An operator sets the shot weight of a ladling arm by a knob, and a red pointer shows the setting. The plate behind that pointer is what we need, readable for years in a foundry with dust, die spray and wiping.

It sits on a painted bracket with four M2 threads, 39.5 mm to each side of the centre and 23.5 mm above and below it. The bracket's face reaches 50 mm sideways and 37 mm up and down. The pointer comes over the top edge, points down and ends 16 mm above the centre. It travels 66 mm, half to each side, with its back 4 mm in front of the bracket's face. There is one plate on each of 200 machines a year.

Print or a sticker would wear off under wiping, so the marks are cut into the plate. It is 1 mm sheet of 5052 aluminium, laser-cut, tumbled and painted; the laser then engraves through the paint, and the bare metal shows as bright lines that can't rust.

The scale has 21 ticks over the pointer's 66 mm, so each 3.3 mm step is 5 % of the travel. Long and short ticks alternate, 8 and 4.5 mm, which makes them easy to count. They hang from a line 19 mm above the centre, so the pointer's tip at 16 mm lies over them.

The plate is 88 × 56 mm with 4 mm corners. That leaves 4.5 mm from each screw to the edge and keeps the screw heads clear of the end ticks. At 1 mm thick it stays 3 mm behind the pointer. Holes of 2.4 mm allow for the bracket's tolerance.

CAD program (build123d, mm):

```python
"""Scale plate, drawn where it sits on the machine: x to the right, y up, z toward the operator.

The brief's centre is SCALE, at (-163, 246, -143), on the bracket's face; the ticks are measured from there.
"""

from build123d import *

HANG = (Align.CENTER, Align.CENTER, Align.MAX)


def lifted(holes, by):
    """The same places, moved out along each hole's axis."""
    return [hole * Pos(0, 0, by) for hole in holes]


CLEAR = {2: 2.4, 3: 3.4, 4: 4.5, 5: 5.5, 6: 6.6, 8: 9, 10: 11, 12: 13.5}
SETTER_Z = -143
SCALE, SCALE_SIZE, SCALE_THICK = Location((-163, 246, SETTER_Z)), (88, 56), 1
SCALE_SCREWS = [SCALE * Pos(x * 39.5, y * 23.5, 0) for x in (-1, 1) for y in (-1, 1)]  # M2
TICKS, TICK_SPAN, TICK_TOP, TICK_LONG = 21, 66, 19, (8, 4.5)


def drill(holes, d, depth):
    with Locations(*holes):
        Cylinder(d / 2, depth, align=HANG, mode=Mode.SUBTRACT)


def label_plate(place, size, corner, thick, screws, hole):
    with BuildPart() as plate:
        with BuildSketch(Plane(place)):
            RectangleRounded(*size, corner)
        extrude(amount=thick)
        drill(lifted(screws, thick), hole, thick)
    return plate.part


def scale_ticks():
    """The two ends of each tick on the scale's face, and of the line that they hang from."""
    ticks = [((x := TICK_SPAN * (k / (TICKS - 1) - 0.5), TICK_TOP), (x, TICK_TOP - TICK_LONG[k % 2])) for k in range(TICKS)]
    return [*ticks, (ticks[0][0], ticks[-1][0])]


with BuildPart() as plate:
    add(label_plate(SCALE, SCALE_SIZE, 4, SCALE_THICK, SCALE_SCREWS, CLEAR[2]))
    with BuildSketch(Plane(SCALE).offset(SCALE_THICK)):
        for (left, top), (right, bottom) in scale_ticks():
            with Locations(((left + right) / 2, (top + bottom) / 2)):
                Rectangle(right - left + 0.3, top - bottom + 0.3)
    extrude(amount=-0.3, mode=Mode.SUBTRACT)

result = plate.part
```
